An optical code disc and a small ring magnet must turn with the rear end of a servo motor's shaft. Design the part that carries them; 5,000 a year.

Datum: the shaft's 15 mm shoulder.

- Shaft stub: 7.99 mm across, 6 long, with an M3 thread in its end and a keyway 2.05 wide and 1.2 deep, open at the end.
- Code disc: glass, 44 outside, 14 bore, 1 thick. Its front face belongs 11.5 from the datum. It is centred under a microscope and bonded.
- Magnet: 13 outside, 8 bore, 1.5 thick, directly behind the disc. Magnetic sensors read it, so no stray field may reach them through this part.
- A fixed hole 18 across surrounds the first 4.5 mm.
- A circuit board lies 16.5 from the datum.
- 3000 r/min, up to about 80 °C.

Steel would lead stray flux to the sensors, so I use aluminium 6061-T6. Everything is round and must run true, which makes it a turned part: the disc and magnet seats are cut while the shank is held in a collet.

An 8 mm bore slides on the stub, and the front face rests on the shoulder. The shank is 14 mm across and clears the fixed hole by 2 mm. At 11.5 mm a flange 22 mm across gives the glass a bonding face 4 mm wide. The disc's pilot is 13.97 mm, a little free, so that the disc can be shifted under the microscope. A 7.94 mm pilot centres the magnet.

An M3 screw sits in a 6 mm counterbore, on a floor 2 mm thick, with its head below the magnet's top. It is of non-magnetic A4 stainless steel, because a plain steel screw would lead flux from the shaft through the hub towards the sensors. The whole is 14 mm high and ends 2.5 mm before the board. A 2 mm pin, pressed in radially 3 mm from the datum, enters the keyway and sets the angle.

The model, in build123d:

```python
"""Disc hub. z runs rearward, and the shaft's 15 mm shoulder lies at z = 133."""

from build123d import *

STUB = (8, 133, 139)  # diameter, from, to
DISC_HUB = (14, 22, 141.5)  # diameter, flange, screw seat
HUB_PIN = (2, 4, 136)  # clocks the disc hub in the stub's keyway: diameter, length, station
CODE_DISC = (14, 44, 1)
CODE_DISC_Z = 144.5
TURN_MAGNET = (8, 13, 1.5)
CLEAR = {3: 3.4, 4: 4.5}


def section(points):
    """A half section through the axis, from (radius, z) corners."""
    with BuildSketch(Plane.XZ) as sketch:
        Polygon(*points, align=None)
    return sketch.sketch


def inside_of(profile):
    """The room inside a bored profile."""
    return section([(0, profile[0][1]), *profile, (0, profile[-1][1])])


def on_rear(z, points):
    return [Pos(x, y, z) for x, y in points]


def hole_tool(profile):
    """A hole below z = 0, from (radius, depth) corners."""
    with BuildPart() as hole:
        revolve(inside_of([(r, -depth) for r, depth in profile]), Axis.Z)
    return hole.part


def drilled(d, depth):
    return hole_tool([(d / 2, 0), (d / 2, depth)])


def cut(tool, places):
    with Locations(*places):
        add(tool, mode=Mode.SUBTRACT)


MAGNET_SEAT = CODE_DISC_Z + CODE_DISC[2]
DISC_HUB_TOP = MAGNET_SEAT + TURN_MAGNET[2]
DISC_PILOT_R, MAGNET_PILOT_R = CODE_DISC[0] / 2 - 0.015, TURN_MAGNET[0] / 2 - 0.03
DISC_HUB_OUTSIDE = [(DISC_HUB[0] / 2 - 0.3, STUB[1]), (DISC_HUB[0] / 2, STUB[1] + 0.3), (DISC_HUB[0] / 2, CODE_DISC_Z - 2), (DISC_HUB[1] / 2, CODE_DISC_Z - 2),
                    (DISC_HUB[1] / 2, CODE_DISC_Z), (DISC_PILOT_R, CODE_DISC_Z), (DISC_PILOT_R, MAGNET_SEAT - 0.3), (DISC_PILOT_R - 0.3, MAGNET_SEAT),
                    (MAGNET_PILOT_R, MAGNET_SEAT), (MAGNET_PILOT_R, DISC_HUB_TOP - 0.3), (MAGNET_PILOT_R - 0.3, DISC_HUB_TOP)]
HUB_PIN_PLACE = Pos(DISC_HUB[0] / 2, 0, HUB_PIN[2]) * Rot(0, 90, 0)
HUB_PIN_HOLE = (HUB_PIN[0] - 0.02, HUB_PIN[1])
DISC_HUB_BORE = [(STUB[0] / 2 + 0.4, STUB[1]), (STUB[0] / 2, STUB[1] + 0.4), (STUB[0] / 2, STUB[2] + 0.5)]
DISC_HUB_CBORE_D = 6

with BuildPart() as part:
    revolve(inside_of(DISC_HUB_OUTSIDE), Axis.Z)
    revolve(inside_of(DISC_HUB_BORE), Axis.Z, mode=Mode.SUBTRACT)
    cut(drilled(CLEAR[3], DISC_HUB_TOP - STUB[1]), on_rear(DISC_HUB_TOP, [(0, 0)]))
    cut(drilled(DISC_HUB_CBORE_D, DISC_HUB_TOP - DISC_HUB[2]), on_rear(DISC_HUB_TOP, [(0, 0)]))
    cut(drilled(*HUB_PIN_HOLE), [HUB_PIN_PLACE])

result = part.part
```
